A soldering robot turns its tool on this vertical shaft, which also moves up and down with its bearings. 300 are needed a year.

Heights are from the lower end.
- 0 to 24: a split tool clamp, 12 mm bore. The shaft must set its height and its angle. The clamp has a 3 mm radial pin at height 12, ending 4 mm from the axis.
- 31 to 140: this length passes a cover's 17 mm hole, which should stay closed against smoke.
- Two 6001 bearings (12 mm bore, 8 mm wide) at 147 and 213, with a loose sleeve between them. A wave washer in the housing presses on the upper outer ring with 100 N, which takes the play out of both.
- Above: a collar to 229.5, a stop dog to 231.5 that must turn with the shaft, and a 12 mm bore belt wheel with a set screw to 247.5. One M12×1 locknut clamps the stack.
- Loads: 3 kg of tool accelerated sideways at 3 m/s², so 9 N at height 12; torque up to 1.2 N m. Sway at the clamp under 0.05 mm.

Everything sits in line on this shaft, so two shoulders do the locating. It is turned from hardened shaft steel, 257 mm long, with ground journals and an oiled surface.

The middle is 15 mm thick from 24 to 147. Its lower shoulder sets the tool's height, its upper one carries the lowest bearing, and it fills the cover's hole to 1 mm all round through the whole stroke.

Under 9 N at the clamp, 139 mm below the lower bearing's centre, the 15 mm length bends 0.016 mm and the 12 mm journal between the bearings adds 0.018 mm. The sum is 0.034 mm, and it goes when the head stops.

A keyway 3.05 mm wide and 16 mm long takes the clamp's pin. It ends 2.5 mm above the pin, so the shoulder and not the pin sets the height. A flat 5 mm from the axis, from 229 to the top, drives the dog and seats the wheel's set screw. A groove of 10.4 mm lets the thread run out.

The part in build123d (millimetres):

```python
"""Tool shaft. Its lower end lies at z = -50, so z is the brief's height less 50."""

from functools import cache
from build123d import *

SHAFT_D = 15
SHAFT_LOW = -50
JOURNAL_D = 12
SHAFT_FLAT, KEYWAY = 5, (3.05, 3.7, 16)  # the flat from the axis; the keyway's width, floor and length
R_BLOCK_Z = (94, 172)
R_LIP = 3
R_PLATE_T = 5
R_PLATE_TOP = R_BLOCK_Z[1] + R_PLATE_T
DOG_Z = R_PLATE_TOP + 2.5
DOG_T = 2
R_PULLEY_Z = DOG_Z + DOG_T
R_PULLEY_H = 16
R_NUT_Z = R_PULLEY_Z + R_PULLEY_H
R_SEATS = R_BLOCK_Z[0] + R_LIP, R_BLOCK_Z[1] - 1  # the two bearings lie between these; a wave washer fills the rest of the bore
CLAMP_SIZE = (36, 27, 24)
LEFT = (-1, 0, 0)
RIGHT = (1, 0, 0)
BACK = (0, 1, 0)


def facing(point, way, x_dir=None):
    """A place whose z points the given way."""
    return Plane(origin=point, x_dir=x_dir or (BACK if way in (LEFT, RIGHT) else RIGHT), z_dir=way).location


CUT = Mode.SUBTRACT


def outline(points):
    return Face(Wire.make_polygon(points))


def slab(x, y, z, mode=Mode.ADD):
    """A box between two faces along each axis."""
    with Locations((min(x), min(y), min(z))):
        Box(abs(x[1] - x[0]), abs(y[1] - y[0]), abs(z[1] - z[0]), align=Align.MIN, mode=mode)


def about(size, middle=0):
    return middle - size / 2, middle + size / 2


def window(point, way, size, r, depth):
    """A rounded opening into the face that looks the given way."""
    with BuildSketch() as shape:
        SlotOverall(max(size), min(size), rotation=90 * (size[1] > size[0])) if 2 * r >= min(size) else RectangleRounded(*size, r)
    extrude(facing(point, way) * shape.sketch, -depth, mode=CUT)


def turned(profile, mode=Mode.ADD):
    revolve(Plane.XZ * outline(profile), Axis.Z, mode=mode)


TOOL_SHOULDER, SHAFT_SHOULDER, SHAFT_TOP = SHAFT_LOW + CLAMP_SIZE[2], R_SEATS[0], R_NUT_Z + 9.5
SHAFT_PROFILE = [
    (0, SHAFT_LOW), (5.2, SHAFT_LOW), (JOURNAL_D / 2, SHAFT_LOW + 0.8), (JOURNAL_D / 2, TOOL_SHOULDER), (SHAFT_D / 2, TOOL_SHOULDER), (SHAFT_D / 2, SHAFT_SHOULDER), (JOURNAL_D / 2, SHAFT_SHOULDER),
    (JOURNAL_D / 2, R_NUT_Z - 0.5), (5.2, R_NUT_Z - 0.5), (5.2, R_NUT_Z + 1.5), (JOURNAL_D / 2, R_NUT_Z + 1.5), (JOURNAL_D / 2, SHAFT_TOP - 0.8), (5.2, SHAFT_TOP), (0, SHAFT_TOP),
]


@cache
def make_tool_shaft():
    width, floor, length = KEYWAY
    with BuildPart() as shaft:
        turned(SHAFT_PROFILE)
        slab(about(JOURNAL_D), (SHAFT_FLAT, JOURNAL_D), (DOG_Z - 0.5, SHAFT_TOP), CUT)
        window((0, JOURNAL_D / 2, SHAFT_LOW), BACK, (width, 2 * length), width, JOURNAL_D / 2 - floor)
    return shaft.part


result = make_tool_shaft()
```
